A middle leg of a 36-inch folding wooden rule, 20,000 a year, used dry or damp, it is marked in sixteenths on the face and eighths on the back. In millimetres from the centre pivot along the seam, where its twin shuts, then across to the reading edge at 19.05, two flush 0.91 plates cover a 13.2-radius half arch from 26 at the seam to 40.4 at the edge, with 2.0 rivets at (6, 15.55), (13.5, 15.55), (33.5, 15.55) and (23.5, 5.5), and a disc 3.04 thick and 25 across turns between them. A 5.0 hinge barrel has its axis at 228.6, 5.01 above the back, with four 0.76 plates reaching 16 inward at 4.15, 8.77, 10.29 and 14.91 across and 1.7 pins 5 and 13.5 from the axis; 1.5 locating pins stand in the seam at 105.5 and 205.6, and 5 N presses on the rule's end at 457.

Maple is close-grained enough for clean V-cut marks 0.3 mm deep. The 4.86 mm slat is routed on both faces to a 3.04 mm tongue, the disc's own thickness, with 0.2 mm of room round the plates. A hollow of 13 mm radius clears the disc.

The 5 N push puts about 65 N on the worst rivet. On 2 × 3.04 mm of wood that is 11 MPa, which maple bears.

At the hinge, a cove of 2.8 mm radius clears the barrel. Slots 0.72 mm wide grip the 0.76 mm plates, though only 0.8 mm of wood is left between the middle two. Holes of 1.65 mm for the cross pins and 1.4 mm for the locating pins make both tight.

Swollen wood close to the pivot would hold the legs apart at their far ends. The seam edge therefore falls away from 200 mm out, by 0.2 mm at the pivot.

The part in FreeCAD (millimetres):

```python
"""Near inner leg."""

from math import radians, tan
import FreeCAD as App
import Part
from FreeCAD import Vector

INCH = 25.4
LEG_INCHES = 9
LEG = LEG_INCHES * INCH
WIDTH = 3 / 4 * INCH
PLATE_T = 0.91                          # stock gauge of the head and hollow plates
MID_T = 3.04                            # stock gauge of the mid-plate
THICK = MID_T + 2 * PLATE_T
ROOM = 0.2                              # between wood and the edges of the brass, so that neither bottoms
FACE_DIVISIONS = 16
BACK_DIVISIONS = 8
V_ANGLE = 60
TICK_DEPTH, LINE_DEPTH = 0.3, 0.2
EDGE_LINE, SEAM_LINE = 6, 2.8           # gauge lines, from the measuring edge and from the seam
TICK_LENGTHS = {1: WIDTH - SEAM_LINE, 2: 7.5, 4: EDGE_LINE, 8: 4.5, 16: 3}
LINES_Y = (0, SEAM_LINE, WIDTH - EDGE_LINE)     # the first one breaks the seam's edge
DISC_R = 12.5
DISC_WOOD_PLAY = 0.5
ARCH_X, ARCH_R = 26, 13.2               # crown of the arch from the shoulder, and its radius
TAIL_L, TAIL_R = 40.5, 8
SEAM_EASE, SEAM_EASE_L = 0.2, 200       # an inner leg's seam edge falls away toward the pivot, so that the halves shut at the knuckles
TONGUE_EASE = 0.5                       # leads the tongue in between the plates
RIVET_HOLE = 2
RIVET_INSET = 3.5                       # from the plates' edges
RIVET_ROW = WIDTH - RIVET_INSET
TONGUE_RIVETS = [(-23.5, 5.5), (-13.5, RIVET_ROW), (-33.5, RIVET_ROW)]
HEAD_RIVETS = TONGUE_RIVETS + [(-6, RIVET_ROW)]
EYE_RISE = 0.15                         # of the axis over the face, so that the fold doesn't bind at the hinge
AXIS_Z = THICK + EYE_RISE
COVE_R = 2.8                            # clears the barrel
KNUCKLE_T, KNUCKLE_L = 0.76, 16
SLOT_W, SLOT_LEAD = 0.72, 0.4           # a 21-gauge slitting saw, so that the slots grip the plates, and the lead-in at each mouth
WASHER_L = 3.1
INNER_PLATES = [WIDTH / 2 + k for k in (-3 * KNUCKLE_T - WASHER_L, -KNUCKLE_T, KNUCKLE_T, 3 * KNUCKLE_T + WASHER_L)]
CROSS_PIN_D, CROSS_PIN_HEAD = 1.7, 2.3  # hard-drawn wire; a fine straight knurl takes up the drill's scatter
CROSS_PIN_HOLE = CROSS_PIN_D - 0.05     # tight in wood and plates alike, but too little to split the wood
CROSS_PINS = (5, 13.5)                  # from the knuckle's axis
INNER_LOCATORS = (-105.5, 23 - LEG)
LOCATOR_D = 1.5
LOCATOR_IN = 5.5
LOCATOR_GRIP = 0.1


def prism(points, sweep):
    """Solid swept from a polygon whose last point repeats the first."""
    return Part.Face(Part.makePolygon(points)).extrude(sweep)


def tick_length(k, divisions):
    """Length of the k-th mark after a whole inch."""
    return next(length for part, length in TICK_LENGTHS.items() if k * part % divisions == 0)


def vee(depth):
    """Section of an engraved line under a face at height 0; a negative depth engraves upward."""
    half = depth * tan(radians(V_ANGLE / 2))
    return [(-half, 0), (0, -depth), (half, 0), (-half, 0)]


def ticks(divisions, height, depth):
    """The marks along a leg's measuring edge, in a face at the given height."""
    grooves = []
    for k in range(1, LEG_INCHES * divisions):
        section = [Vector(-k * INCH / divisions + x, WIDTH, height + z) for x, z in vee(depth)]
        grooves.append(prism(section, Vector(0, -tick_length(k, divisions), 0)))
    return grooves


def slat():
    """A leg's slat, graduated on both faces, up to the end of its tongue; the seam is at y = 0."""
    lines = [
        prism([Vector(0, y + dy, height + dz) for dy, dz in vee(depth)], Vector(-LEG, 0, 0))
        for height, depth in ((THICK, LINE_DEPTH), (0, -LINE_DEPTH))
        for y in LINES_Y
    ]
    return (
        Part.makeBox(LEG - ROOM, WIDTH, THICK, Vector(-LEG, 0, 0))
        .cut(lines)
        .cut(ticks(FACE_DIVISIONS, THICK, TICK_DEPTH))
        .cut(ticks(BACK_DIVISIONS, 0, -TICK_DEPTH))
    )


def seam_ease():
    """The sliver planed off the seam edge, with the engraved lines that break its corners."""
    half = LINE_DEPTH * tan(radians(V_ANGLE / 2))
    section = [
        (-2 * SEAM_EASE, 0), (half, 0), (0, LINE_DEPTH),
        (0, THICK - LINE_DEPTH), (half, THICK), (-2 * SEAM_EASE, THICK),
        (-2 * SEAM_EASE, 0),
    ]
    return prism([Vector(-SEAM_EASE_L, y, z) for y, z in section], Vector(SEAM_EASE_L, SEAM_EASE, 0))


def tail_rebate():
    """Half of the arch: the rebate of a plate's tail, running out over the measuring edge."""
    end = -TAIL_L - ROOM
    arch = Part.makeCylinder(ARCH_R - ROOM, PLATE_T, Vector(-ARCH_X - ARCH_R, 0, 0))
    tail = Part.makeBox(TAIL_L + ROOM, WIDTH + TAIL_R, PLATE_T, Vector(end, 0, 0)).cut(arch)
    upright = [
        e for e in tail.Edges
        if abs(e.CenterOfMass.x - end) < 1e-4 and abs(e.CenterOfMass.z - PLATE_T / 2) < 1e-4
    ]
    tip = min(upright, key=lambda e: e.CenterOfMass.y)
    return tail.makeFillet(TAIL_R + ROOM, [tip])


# Slat, with its seam eased and the plates let in
rebate = tail_rebate()
leg = (
    slat()
    .cut(seam_ease())
    .cut(rebate)
    .cut(rebate.translated(Vector(0, 0, THICK - PLATE_T)))
)

# Tongue
lead_in = [
    prism([Vector(-ROOM + x, 0, height + z) for x, z in vee(depth)], Vector(0, WIDTH, 0))
    for height, depth in ((THICK - PLATE_T, TONGUE_EASE), (PLATE_T, -TONGUE_EASE))
]
leg = (
    leg
    .cut(lead_in)
    .cut(Part.makeCylinder(DISC_R + DISC_WOOD_PLAY, THICK))
    .cut([Part.makeCylinder(RIVET_HOLE / 2, THICK, Vector(x, y, 0)) for x, y in HEAD_RIVETS])
)

# Knuckle end: cove, slots and pin holes
flank, floor = SLOT_W / 2, KNUCKLE_L + ROOM
cove = Part.makeCylinder(COVE_R, WIDTH, Vector(-LEG, 0, AXIS_Z), Vector(0, 1, 0))
outline = [
    (0, -flank - SLOT_LEAD), (SLOT_LEAD, -flank), (floor, -flank), (floor, flank), (0, flank),
    (0, -flank - SLOT_LEAD),
]
slot = prism([Vector(-LEG + x, y, 0) for x, y in outline], Vector(0, 0, THICK))
leg = leg.cut(cove)
for y in INNER_PLATES:
    leg = leg.cut(slot.translated(Vector(0, y, 0)))
for x in CROSS_PINS:
    mouth, inward = Vector(-LEG + x, WIDTH, THICK / 2), Vector(0, -1, 0)
    leg = leg.cut(Part.makeCylinder(CROSS_PIN_HOLE / 2, 2 * WIDTH, mouth, inward))
    leg = leg.cut(Part.makeCone(CROSS_PIN_HEAD / 2, 0, CROSS_PIN_HEAD / 2, mouth, inward))

# Locator pins are tight in the seam edge of the near half
for x in INNER_LOCATORS:
    leg = leg.cut(Part.makeCylinder(
        (LOCATOR_D - LOCATOR_GRIP) / 2, LOCATOR_IN, Vector(x, 0, THICK / 2), Vector(0, 1, 0)
    ))

result = leg.removeSplitter().mirror(Vector(0, 0, 0), Vector(0, 1, 0))
Part.show(result)
```
